- Connects a servo's crank to the lever that swings a robotic hand's thumb through 90 degrees.
- Both ends sit on upright plastic pins, 4.4 mm in diameter and 4 mm tall, whose seats are level. The linkage needs 34 mm between the pins.
- A 6 mm washer is screwed down on top of each pin.
- Between the pins it sweeps over a screw head that ends 1 mm below the seats.
- The servo gives 0.18 N m stalled, on a 9.5 mm crank. At the thumb's hard stops, just past the swing, the link stands 35 degrees off the crank's line. It both pushes and pulls.
- Play in the joints shows up as a loose thumb, but it must turn freely.
- Dry, indoors; 100 a year.

The worst force is 0.18 N m / (9.5 mm x sin 35°) = 33 N, in either direction. A flat bar of ABS is enough. It is filament printed lying down, so that the eyes come out round and the strands run along the pull.

The bar is 8 mm wide and 3.4 mm thick. Beside each eye that leaves (8 - 4.7) x 3.4 = 11 mm², or 3 MPa.

The eyes are 4.7 mm, 0.3 mm over the pins, the usual play for a printed running fit. The thickness leaves 0.6 mm under the washers, so tightening them on the pins cannot clamp the link. The underside is flat and stays clear of the screw head.

A 23 x 3 mm slot runs along the middle; the two rails beside it still have 17 mm², more than the eyes. The lower rims of the eyes are chamfered 0.3 mm, so that a spread first layer does not bind on the pins.

CAD program (CadQuery, mm):

```python
"""Thumb link."""

import cadquery as cq

FIT = 0.3  # play of printed running and sliding fits
LEAD_IN = 0.5
PEG_D = 4.4
THUMB_LINK_L = 34
LINK_WINDOW = (23, 3)
LINK_W = 8
LINK_T = 3.4

MIDDLE = (THUMB_LINK_L / 2, 0, 0)

link = (
    cq.Workplane("XY", origin=MIDDLE)
    .slot2D(THUMB_LINK_L + LINK_W, LINK_W)
    .extrude(LINK_T)
    .faces(">Z")
    .edges()
    .chamfer(LEAD_IN)
)
link = link.faces(">Z").workplane(origin=MIDDLE).slot2D(*LINK_WINDOW).cutThruAll()
link = (
    link.faces(">Z")
    .workplane(origin=MIDDLE)
    .rarray(THUMB_LINK_L, 1, 2, 1)
    .hole(PEG_D + FIT)
)
link = link.faces("<Z").edges("%CIRCLE").filter(lambda e: e.IsClosed()).chamfer(FIT)

result = link
```
